At each front corner of a cutting machine a square tube reaches forward and carries one end of a light barrier. The beam must find its partner on the far side, so the tube may not droop. This part braces the tube.

Datum: the tube's axis, where it leaves its foot plate.

- Tube: 50 x 50 x 3 mm, 1,058 long, level.
- Foot plate: upright and square to the tube, from 75 below the axis to 365 above it.
- The brace lies against the tube's outer side, and is welded to tube and foot.
- The barrier's cross arm starts 928 from the foot.
- Load: a person leaning on the tip, 1 kN downward.
- Splashed with water and slurry.
- Quantity: 200 a year.

Alone, the tube would see 1.06 kN m at its root. With a section modulus of 7.8 cm³ that is 136 MPa, and the tip would drop by about 10 mm. Stress is not the trouble; the droop is, because it moves the light beam.

A flat plate on edge cures it cheaply. It is laser-cut from 4 mm S235 and needs no bend. At the foot it stands 345 high, and there the plate alone brings the stress down to 13 MPa.

The top edge runs level for 418, then slopes down to the tube's upper face at 928, since the bending moment falls toward the tip. The last 130 of tube carry themselves at 17 MPa. The lower edge lies 10 below the axis, so the plate laps the tube's side by 35 and can be welded along it.

The part in CadQuery (millimetres):

```python
"""Wing plate. Its origin lies 27 outward from the tube's axis, in the middle of the plate's thickness; the tube runs toward -Y, and Z is up."""

import cadquery as cq

WALL_FRONT = -1450
WALL_END_T = 12
WING_Z = 875
WING_BAR = 50
WING_TOP = 1210
WING_KNEE = -1890
WING_T = 4
WING_FOOT_T = 10
WING_ROOT = WALL_FRONT - WALL_END_T - WING_FOOT_T
BARRIER_Y = -2450
BARRIER_W = 100


tip, knee, top = BARRIER_Y + BARRIER_W / 2 - WING_ROOT, WING_KNEE - WING_ROOT, WING_TOP - WING_Z
wing = (
    cq.Workplane("YZ")
    .polyline([(0, -10), (0, top), (knee, top), (tip, WING_BAR / 2), (tip, -10)])
    .close()
    .extrude(WING_T / 2, both=True)
)

result = wing
```
